This body of a bottle-top piston dispenser seals on the bottle, holds the glass cylinder and both valves, and vents the bottle. Heights count from the bottle's rim (31 mm mouth): a 36.4 x 43 mm PTFE ring clamps it at 2.5 mm; the M11x1 filling valve seals upward at 29 mm, its 6.2 mm standpipe reaching 41.3 mm; at 35 mm the M10x1 discharge valve seals on a 118° cone, 9 mm wide and 6.5 mm from the axis, with an M8x1 vent cap opposite, both entering 16 mm out; the 19 mm cylinder stands at 42 mm; and a keyed cover with a 1.6 mm floor lies at 43 mm under an M24x1.5 guard. It takes 1 bar, 1.1 N m of aiming torque and 30 N up on the guard, in water, ethanol, bleach and a 121 °C autoclave; 20,000 a year.

ETFE bears all three liquids and the autoclave, and it can be moulded. The cylinder's seat is then bored and the ports are drilled and tapped, because glass and valves seal there.

The seat is 19 mm wide at its floor and narrows to 18.7 mm at the lip, so the lip grips the glass by 0.3 mm. Over 100 K the ETFE grows about 0.24 mm (18.7 × 100 × 0.00013), which leaves roughly 0.06 mm of grip at 121 °C. The lip is only 21.8 mm wide outside and stands above the thread, so its own swelling stays clear of the guard. The taper below it does not: at the thread's top, 50 mm up, the seat is 18.75 mm wide (19 − 0.3 × 8 / 9.5), and the glass spreads the block there by up to 0.25 mm. An M24x1.5 thread of normal fit may have only 0.03 mm of play, so the guard would bind. The block's thread must be cut 0.25 mm under size on its diameters.

The skirt is hollow, with walls of about 2.5 mm. Air from the vent passes down inside it to the bottle's mouth. The riser, 7.2 to 7.5 mm wide, leaves a path round the standpipe to the 3 mm outlet passage.

Four keys on the shoulder turn the block with the cover. They are 1.4 mm high, lower than the cover's floor, so the guard clamps the floor and not the keys.

The model, in OpenSCAD:

```openscad
// Valve block. Origin on the sealing face. The hollow skirt leads air from the vent to the bottle. As finished: bored, drilled and tapped, with the threads drawn plain.

$fn = 96;
eps = 0.01;

WALL = 2;
RIM_Z = 118;
FLANGE_D = 42;
FLANGE_T = 2.5;
PILOT_D = 36;
SHOULDER_D = 28;
VALVE_Z = 153;
FLOOR_Z = 160;
SHOULDER_Z = 161;
SPIGOT_Z = 170;
SPIGOT_D = 24;
PORT_D = 10;
STUB_D = 14;
STUB_X = 16;
FINE = 1;  // the pitch of the small threads
INLET_Z = 147;
INLET_D = 11;
INLET_DEPTH = 10;
RISER_D = 7.2;
OUTLET_X = 6.5;
PORT_THREAD = 7.5;
DRILL_POINT = tan(31);  // the discharge valve seals on the port's 118 degree cone
VENT_D = 8;
VENT_X = 11;
// the cylinder's seat narrows from size at the floor to a sealing lip, which swells clear of the guard's thread
SEAT_PRESS = 0.3;
SEAT_LIP_D = 21.8;
SEAT_LIP_H = 2;
// these turn the block with the cover
KEY_ANGLE = 45;
KEYS = 4;
COVER_KEY_W = 4;
CYLINDER_D = 19;
WELL_T = 1.6;
PASSAGE_D = 3;

axis = VALVE_Z - RIM_Z;
floor_z = FLOOR_Z - RIM_Z;
shoulder = SHOULDER_Z - RIM_Z;
top = SPIGOT_Z - RIM_Z;
inlet = INLET_Z - RIM_Z;
deck = floor_z - 1.6;
mouth = inlet - INLET_DEPTH;
seat_r = (CYLINDER_D - SEAT_PRESS) / 2;
r = STUB_D / 2;
core_r = (PORT_D - FINE) / 2;
passage_r = PASSAGE_D / 2;
tapped_r = PORT_D / 2;
lip = top - SEAT_LIP_H;
foot_r = CYLINDER_D / 2;

// Puts a piece on the ports' axis at x = -distance, with its own Z along +X.
module across(distance) {
    translate([-distance, 0, axis]) rotate([90, 0, 90]) children();
}

// Round the block's spigot, on its shoulder.
module cover_keys() {
    for (i = [0 : KEYS - 1])
        rotate(KEY_ANGLE + i * 360 / KEYS)
            translate([SPIGOT_D / 2 - 1, -COVER_KEY_W / 2, -eps])
                cube([2.8, COVER_KEY_W, WELL_T - 0.2 + eps]);
}

module body() {
    rotate_extrude() polygon([
        [PILOT_D / 2 - 2.5, 0], [FLANGE_D / 2, 0], [FLANGE_D / 2, FLANGE_T], [PILOT_D / 2, FLANGE_T],
        [SHOULDER_D / 2, shoulder], [SPIGOT_D / 2, shoulder], [SPIGOT_D / 2, lip],
        [SEAT_LIP_D / 2, lip], [SEAT_LIP_D / 2, top], [seat_r + 0.5, top], [seat_r, top - 0.5],
        [foot_r, floor_z], [0, floor_z], [0, mouth], [r + 0.2, mouth], [r + 0.4, deck],
        [SHOULDER_D / 2 - 2, deck]
    ]);
}

// The arm from the stub to the riser, round below and joined to the deck above.
module arm_section() {
    low = 0.6 - r;
    high = deck - axis + 1;
    hull() {
        offset(r = r - 0.9) offset(delta = 0.9 - r)
            polygon([[0.7 - r, low], [r - 0.7, low], [r - 0.5, high], [0.5 - r, high]]);
        polygon([[0, 0], [r - 0.5, high], [0.5 - r, high]]);
    }
}

module port() {
    translate([0, 0, axis]) rotate([0, -90, 0]) rotate_extrude() polygon([
        [0, 0], [passage_r, 0], [passage_r, OUTLET_X - (core_r - passage_r) * DRILL_POINT],
        [core_r, OUTLET_X], [core_r, STUB_X - PORT_THREAD], [tapped_r, STUB_X - PORT_THREAD + 0.01],
        [tapped_r, STUB_X + eps], [0, STUB_X + eps]
    ]);
}

difference() {
    union() {
        body();
        translate([0, 0, shoulder]) cover_keys();
        across(STUB_X)
            cylinder(h = STUB_X - 12, r1 = r, r2 = r + (STUB_X - 12) * tan(1));
        across(12.2) linear_extrude(9.5) arm_section();
        across(-12.6)
            cylinder(h = STUB_X - 12.6, r1 = VENT_D / 2 + WALL + (STUB_X - 12.6) * tan(1), r2 = VENT_D / 2 + WALL);
    }
    translate([0, 0, mouth]) {
        cylinder(h = INLET_DEPTH, r1 = (INLET_D - FINE) / 2, r2 = (INLET_D - FINE) / 2 - 0.1);
        cylinder(h = floor_z - mouth + eps, r1 = RISER_D / 2 - 0.15, r2 = RISER_D / 2 + 0.15);
        translate([0, 0, -eps]) cylinder(h = PORT_THREAD + eps, d = INLET_D);
    }
    port();
    across(-VENT_X) cylinder(h = STUB_X - VENT_X + eps, d = VENT_D);
}
```
